- Guides the lower end of a hanging ball screw, 3.3 m long, that turns at 600 rpm. It must stop the end from tilting, or the screw whirls. Datum: the top of the brake it stands on.
- The brake is 103 mm across, with a 68 mm spigot 3 mm high. Four M6 screws pass through it on a 90 mm circle and hold both units down.
- Two bearings of 40 x 68 x 21 mm sit on the screw, their lower faces 31 and 131 mm up. A locknut below them comes down to 9 mm.
- The screw grows about 0.7 mm as it warms, and must be free to.
- Brake and stool are shifted together at assembly to suit the screw, then tightened.
- The ball nut comes down to 300 mm.
- 30 a year, behind bellows.

Two bearings can hold the screw upright only if their seats share one axis. The stool is therefore a plain sleeve, turned from S235 hollow bar, with one 68.02 mm bore ground through in a single pass. The same bore fits over the brake's spigot.

With no shoulder inside, the outer rings slide as the screw grows. The locknut has 6 mm to go before it meets the spigot. The sleeve is 155 mm tall, which covers the upper bearing with 3 mm to spare and stays well below the nut.

The neck is 79 mm across and leaves a 5.5 mm wall. That is as thick as the M6 heads allow: on their 90 mm circle they clear it by 0.5 mm. The flange is 104 mm across and 15 mm thick. Its 7 mm holes give the screws play while the stool finds its place.

CAD program (build123d, mm):

```python
"""Bearing stool. Its screws are tightened with the nut run down, which centres it."""

import math
from build123d import *

SLIP = 0.04
LEAD_IN = 0.5
FLOAT_BEARING = (40, 68, 21)
STOOL_D = 104
STOOL_FLANGE_T = 15
STOOL_NECK = 79
STOOL_H = 155
STOOL_HOLE = 7
DOWN = (0, 0, -1)
HANGING = (Align.CENTER, Align.CENTER, Align.MAX)


def polar(r, angle, x=0, y=0):
    return x + r * math.cos(math.radians(angle)), y + r * math.sin(math.radians(angle))


def circle_of(d, count, start=0, x=0, y=0):
    return [polar(d / 2, start + 360 * k / count, x, y) for k in range(count)]


def level(points, z):
    return [(x, y, z) for x, y in points]


STOOL_BOLTS = circle_of(90, 4, 45)


def outline(points, plane=Plane.XY):
    """A closed sketch through corners (x, y), or (x, y, radius) where they are rounded."""
    spots = [Vector(p[0], p[1]) for p in points]
    ends = []
    for k, point in enumerate(points):
        here = spots[k]
        back, ahead = (spots[k - 1] - here).normalized(), (spots[(k + 1) % len(spots)] - here).normalized()
        radius, half = point[2] if len(point) > 2 else 0, math.radians(back.get_angle(ahead)) / 2
        reach = radius / math.tan(half)
        crest = here + (back + ahead).normalized() * (radius / math.sin(half) - radius) if radius else None
        ends.append((here + back * reach, crest, here + ahead * reach))
    with BuildSketch(plane) as sketch:
        with BuildLine():
            for k, (start, crest, end) in enumerate(ends):
                if (start - ends[k - 1][2]).length > 1e-6:
                    Line(ends[k - 1][2], start)
                if crest:
                    ThreePointArc(start, crest, end)
        make_face()
    return sketch.sketch


def half_section(steps, edge=LEAD_IN):
    """The sketch to revolve, from corners (diameter, z) counter-clockwise; outside corners get a chamfer."""
    spots = [Vector(d / 2, z) for d, z in steps]
    points = []
    for k, here in enumerate(spots):
        back, ahead = (spots[k - 1] - here).normalized(), (spots[(k + 1) % len(spots)] - here).normalized()
        sharp = here.X > 0 and ahead.cross(back).Z > 0.99
        points += [here + back * edge, here + ahead * edge] if sharp and edge else [here]
    return outline([(p.X, p.Y) for p in points], Plane.XZ)


def facing(points, way):
    return [Plane(p, z_dir=way).location for p in points]


def drill(points, way, d, depth):
    """Holes into the face that looks along way."""
    with Locations(*facing(points, way)):
        Cylinder(d / 2, depth, align=HANGING, mode=Mode.SUBTRACT)


bore = FLOAT_BEARING[1] + SLIP / 2
with BuildPart() as stool:
    revolve(half_section([(bore, 0), (STOOL_D, 0), (STOOL_D, STOOL_FLANGE_T), (STOOL_NECK, STOOL_FLANGE_T), (STOOL_NECK, STOOL_H), (bore, STOOL_H)]), Axis.Z)
    drill(level(STOOL_BOLTS, 0), DOWN, STOOL_HOLE, STOOL_FLANGE_T)

result = stool.part
```
